Three leads leave a drone battery through its plastic lid. Protect them at the edge, close the opening against dirt, and keep a pull on the leads away from the solder joints inside.

All sizes are from the middle of the opening, on the lid's inner face. The opening is 12.4 x 5.6 mm with 2.5 mm corner radii, and the lid is 1.4 mm thick there. The two power leads are 2.6 mm thick and sit 3.5 mm each side of the middle; a 0.9 mm signal lead runs between them. A circuit board lies 4.9 mm inside the lid. Outside, the leads bow upward to a plug.

People will carry the 0.3 kg pack by its leads: allow 10 N. It works from -10 to 40 °C. One per battery, 150,000 a year.

A soft part is kinder to bending leads than the lid's hard edge, and TPE can be injection moulded fast at this volume. The leads are bonded into it, so that their pull goes into the grommet and not the solder. That needs slack inside: TPE gives about 0.2 mm under 10 N, and leads soldered straight across the 3.3 mm between flange and board would take much of the pull first. Power leads 2.6 mm thick are too stiff to bow in that gap. So the board needs an opening of 10 x 8 mm behind the grommet: the leads turn through it at a radius of 5 mm and are soldered to the board's far side, about 15 mm to the side of the grommet's holes. They have 3.1 mm of room there, and over that length they give 0.2 mm easily.

Its body fills the 12.4 x 5.6 mm opening and stands 0.8 mm out of the lid, so the leads start to bend on soft material. Inside, a flange 1.6 mm thick reaches 1.2 mm past the opening all round. An outward pull draws it against the lid: 10 N over about 43 mm² is 0.2 MPa, which TPE bears. The flange leaves 3.3 mm to the board. It is glued to the lid, so that a push on the leads doesn't drive the grommet in and open a gap to dirt.

The three holes have the leads' own diameters, to close round them. There is about 1.75 mm of material between holes and 1.4 mm outside the outer ones. The mould parts at the flange's face, and both sides taper away from it.

The model, in OpenSCAD:

```openscad
// Lead grommet. The middle of the opening, on the lid's inner face, is at (0, 64.6, 85.2); +Y points out of the lid and +Z up.

$fn = 96;
eps = 0.01;

LID_Y = 66;
LEAD_X = 3.5;
LEAD_Z = 85.2;
GROMMET = [6.2, 2.8];
GROMMET_R = 2.5;
LEAD_D = 0.9;
PACK_LEAD_D = 2.6;
FLANGE = 1.2;
FLANGE_T = 1.6;
DRAFT = 1;

inside = LID_Y - 1.4;
plug_h = LID_Y + 0.8 - inside;

// The grommet's outline, grown by grow at z = 0 and narrowing toward h by the draft angle.
module prism(h, grow = 0) {
    r = GROMMET_R + grow;
    hull()
        for (x = [-1, 1], y = [-1, 1])
            translate([x * (GROMMET[0] - GROMMET_R), y * (GROMMET[1] - GROMMET_R), 0])
                cylinder(h = h, r1 = r, r2 = r - h * tan(DRAFT));
}

translate([0, inside, LEAD_Z])
    rotate([-90, 0, 0])
        difference() {
            union() {
                // plug through the lid, sunk into the flange
                translate([0, 0, -eps])
                    prism(plug_h + eps, eps * tan(DRAFT));
                // flange inside the lid
                mirror([0, 0, 1])
                    prism(FLANGE_T, FLANGE);
            }
            // lead holes
            for (lead = [[-LEAD_X, PACK_LEAD_D], [0, LEAD_D], [LEAD_X, PACK_LEAD_D]])
                translate([lead[0], 0, -2])
                    cylinder(h = LID_Y + 2 - inside + 2, d = lead[1]);
        }
```
